Job: carry the left end of a litter rake behind a farm robot and swing it through 68 degrees about a pivot shaft.

Datum: the pivot axis at the robot's middle; x to the left, y rearward, z up, rake lowered.

- The pivot hub lies outboard of x = 180 and has a 16 mm spigot, 2.5 mm long, that points inward and is to be joined to the arm.
- The shaft's bearing ends at x = 176.5. The robot's body reaches x = 174 beside the swinging arm, and the tyre begins at x = 208.
- The rake beam's flat front face is at y = 105. It has holes for M5 at x = 139 and 163, z = 16.
- If the robot turns on the spot with the rake down, the litter pushes the rake sideways with up to 80 N, shared by two arms.
- Wet litter, ammonia, hosing.
- 150 a year.

The arm must reach back 105 mm in a narrow gap beside the body and then turn inward to meet the beam. One piece of 304 sheet with a single bend does this, laser cut, with its hub welded in and then powder coated.

The plate lies between x = 177 and 180. That leaves 0.5 mm to the bearing and 3 mm to the body.

Side load sets the thickness. Half of 80 N acts about 94 mm from the hub, which gives 3.8 N m. A 3 mm plate 30 mm deep has a section modulus of 45 mm³, so the stress is about 85 MPa, well within 304. Vertical loads meet the plate on edge and matter less.

The inward foot is 30 mm high and ends at x = 128, so both 5.5 mm bolt holes have metal round them. The hole for the spigot is 16.2 mm. Large radii join the rounded pivot end to the foot.

The part in FreeCAD (millimetres):

```python
"""Left tool arm."""

import math

import FreeCAD as App
import Part
from FreeCAD import Vector

CLEAR = {2.5: 2.9, 3: 3.4, 4: 4.5, 5: 5.5, 6: 6.6}  # ISO 273 medium clearance holes
BEAM_Y = 105
ARM_T, ARM_X, ARM_FOOT, ARM_BOLTS = 3, 177, 128, [(139, 16), (163, 16)]
ARM_SIDE = [(-14, -15, 13), (20, -15, 30), (82, 1, 20), (110, 1, 0), (110, 31, 0), (68, 31, 30), (-14, 13, 13)]
ARM_SPIGOT_D = 16
YZ = App.Placement(Vector(0, 0, 0), App.Rotation(Vector(1, 1, 1), 120))


def rounded(corners):
    """A face within corners (u, v) or (u, v, radius)."""
    points = [Vector(c[0], c[1], 0) for c in corners]
    bends = []
    for i, corner in enumerate(corners):
        point = points[i]
        radius = corner[2] if len(corner) > 2 else 0
        if not radius:
            bends.append([point])
            continue
        back = (points[i - 1] - point).normalize()
        ahead = (points[(i + 1) % len(points)] - point).normalize()
        half = back.getAngle(ahead) / 2
        reach = radius / math.tan(half)
        middle = point + (back + ahead).normalize() * (radius / math.sin(half) - radius)
        bends.append([point + back * reach, middle, point + ahead * reach])
    edges = []
    for bend, following in zip(bends, bends[1:] + bends[:1]):
        if len(bend) == 3:
            edges.append(Part.Arc(*bend).toShape())
        edges.append(Part.LineSegment(bend[-1], following[0]).toShape())
    return Part.Face(Part.Wire(edges))


def bent_section(line, thickness, radius=None):
    """The section of bent sheet: its metal lies left of the line; the inside radius is one thickness, unless it is given."""
    inner = radius or thickness
    ways = [(Vector(*b, 0) - Vector(*a, 0)).normalize() for a, b in zip(line, line[1:])]
    near, far = [], []
    for point, before, after in zip(line, ways[:1] + ways, ways + ways[-1:]):
        across = Vector(0, 0, 1).cross(before + after) * (thickness / (1 + before.dot(after)))
        turn = before.cross(after).z
        radii = (0, 0) if abs(turn) < 1e-9 else (inner + thickness, inner) if turn > 0 else (inner, inner + thickness)
        near.append((*point, radii[0]))
        far.append((point[0] + across.x, point[1] + across.y, radii[1]))
    return rounded(near + far[::-1])


side = 1

section = bent_section([(ARM_X + ARM_T, -20), (ARM_X + ARM_T, BEAM_Y), (ARM_FOOT, BEAM_Y)], ARM_T)
section.translate(Vector(0, 0, -40))
arm = section.extrude(Vector(0, 0, 80))
outline = rounded(ARM_SIDE).transformed(YZ.toMatrix())
arm = arm.common(outline.extrude(Vector(ARM_X + ARM_T, 0, 0)))

holes = [Part.makeCylinder(ARM_SPIGOT_D / 2 + 0.1, ARM_T, Vector(ARM_X, 0, 0), Vector(1, 0, 0))]
for x, z in ARM_BOLTS:
    holes.append(Part.makeCylinder(CLEAR[5] / 2, 2 * ARM_T, Vector(x, BEAM_Y - 2 * ARM_T, z), Vector(0, 1, 0)))
arm = arm.cut(holes)
if side < 0:
    arm = arm.mirror(Vector(0, 0, 0), Vector(1, 0, 0))

result = arm
Part.show(result)
```
